The control box on top of a sorting robot needs a cover for its front and top that carries the touch screen and stop button. It must come off forwards for service.

Sizes in mm: x rearwards, y across from the centre, z from the bench.

- Deck: front edge x -66.5, underside z 620, with M4 threads from below at x -54, y -160, -30 and 100.
- Side walls: outer faces y ±193, front edges x -66.5, tops at z 873.5; the corner between front edge and top is rounded to 18 mm.
- Rear cover: inner face x 358.5, flanges inside y ±179.2; its M4 screws point forwards at z 863, y -140, 0 and 140.
- Screen of 1.2 kg behind the front: visible area 266 x 148 about y -24, z 739; four M3 fixings 294 x 120 apart.
- Stop button: 19 mm thread at y 157, z 685, struck by hand.
- An earth connection is required.
- Operators lean on it; no sharp front edge at the top.
- 200 a year.

One sheet can make front and top, so no seam faces the operator. I use 1.5 mm DC01, laser-cut and bent, then powder coated.

The front's lower edge turns back 22 mm under the deck and takes the three M4 screws from below, out of sight. The hood therefore has to arrive from the front, which is also how it should leave. The top ends in a 20 mm lip inside the rear cover, with clinch nuts for that cover's screws. I cut the lip to y ±177, which leaves 2.2 mm to each flange.

The brow is bent to an outside radius of 18 mm, so a hand meets no edge. The screen hangs on four pressed-in studs and needs no screw heads in front. The window has 2 mm corners, and the button's hole is 19.2 mm. An earth stud sits in the lip, beside the nuts. Powder would insulate it, so its thread and a 10 mm circle round it on the lip's front face are masked before coating, and the earth lug's toothed washer bears on bare steel.

CAD program (CadQuery, mm):

```python
"""Hood."""

import cadquery as cq

BOTH = (1, -1)
CLEARANCE = {2: 2.4, 2.5: 2.9, 3: 3.4, 4: 4.5, 5: 5.5, 6: 6.6, 8: 9, 10: 11}
CLINCH = {4: (5.4, 7.9, 2), 5: (6.4, 8.7, 2)}  # shank, body, height
HALF = 193
FRONT = -68
HEIGHT = 875
DECK_Z = 620
SHEET, BEND_R, HOOD_R, HOOD_LAP, HOOD_LIP, LIP_HALF = 1.5, 1.5, 18, 22, 20, 177
REAR_X = 360
SCREEN_Y, SCREEN_Z, SCREEN_W, SCREEN_H = -24, 739, 266, 148
BUTTON_Y, BUTTON_Z, BUTTON_HOLE = 157, 685, 19

lip = REAR_X - SHEET
bottom = DECK_Z - SHEET
bend = BEND_R + SHEET  # outside radius

# The bent sheet: outside from the lip to the lap, then back along the inside
hood = (
    cq.Workplane("XZ")
    .moveTo(lip, HEIGHT - HOOD_LIP)
    .lineTo(lip, HEIGHT - bend)
    .tangentArcPoint((lip - bend, HEIGHT), relative=False)
    .lineTo(FRONT + HOOD_R, HEIGHT)
    .tangentArcPoint((FRONT, HEIGHT - HOOD_R), relative=False)
    .lineTo(FRONT, bottom + bend)
    .tangentArcPoint((FRONT + bend, bottom), relative=False)
    .lineTo(FRONT + HOOD_LAP, bottom)
    .lineTo(FRONT + HOOD_LAP, DECK_Z)
    .lineTo(FRONT + bend, DECK_Z)
    .tangentArcPoint((FRONT + SHEET, bottom + bend), relative=False)
    .lineTo(FRONT + SHEET, HEIGHT - HOOD_R)
    .tangentArcPoint((FRONT + HOOD_R, HEIGHT - SHEET), relative=False)
    .lineTo(lip - bend, HEIGHT - SHEET)
    .tangentArcPoint((lip - SHEET, HEIGHT - bend), relative=False)
    .lineTo(lip - SHEET, HEIGHT - HOOD_LIP)
    .close()
    .extrude(HALF, both=True)
)

# The lip stops short of both sides
lip_ends = (
    cq.Workplane("XY", origin=(lip - bend / 2, 0, HEIGHT - HOOD_LIP))
    .pushPoints([(0, s * (LIP_HALF + HALF) / 2) for s in BOTH])
    .rect(bend, HALF - LIP_HALF)
    .extrude(HOOD_LIP)
)

# Screen window, its studs and the button
screen = cq.Workplane("YZ", origin=(FRONT, SCREEN_Y, SCREEN_Z))
window = screen.rect(SCREEN_W, SCREEN_H).extrude(SHEET).edges("|X").fillet(2)
screen_studs = (
    cq.Workplane("YZ", origin=(FRONT, SCREEN_Y, SCREEN_Z))
    .rarray(2 * 147, 2 * 60, 2, 2)
    .circle(3 / 2)
    .extrude(SHEET)
)
button = (
    cq.Workplane("YZ", origin=(FRONT, BUTTON_Y, BUTTON_Z))
    .circle(BUTTON_HOLE / 2 + 0.1)
    .extrude(SHEET)
)

hood_screws = (
    cq.Workplane("XY", origin=(FRONT + 14, 0, bottom))
    .pushPoints([(0, y) for y in (-160, -30, 100)])
    .circle(CLEARANCE[4] / 2)
    .extrude(SHEET)
)
lip_nuts = (
    cq.Workplane("YZ", origin=(lip - SHEET, 0, HEIGHT - 12))
    .pushPoints([(y, 0) for y in (-140, 0, 140)])
    .circle(CLINCH[4][0] / 2)
    .extrude(SHEET)
)
hood_earth = (
    cq.Workplane("YZ", origin=(lip - SHEET, 168, HEIGHT - 12))
    .circle(4 / 2)
    .extrude(SHEET)
)

result = (
    hood.cut(lip_ends)
    .cut(window)
    .cut(button)
    .cut(screen_studs)
    .cut(hood_screws)
    .cut(lip_nuts)
    .cut(hood_earth)
)
```
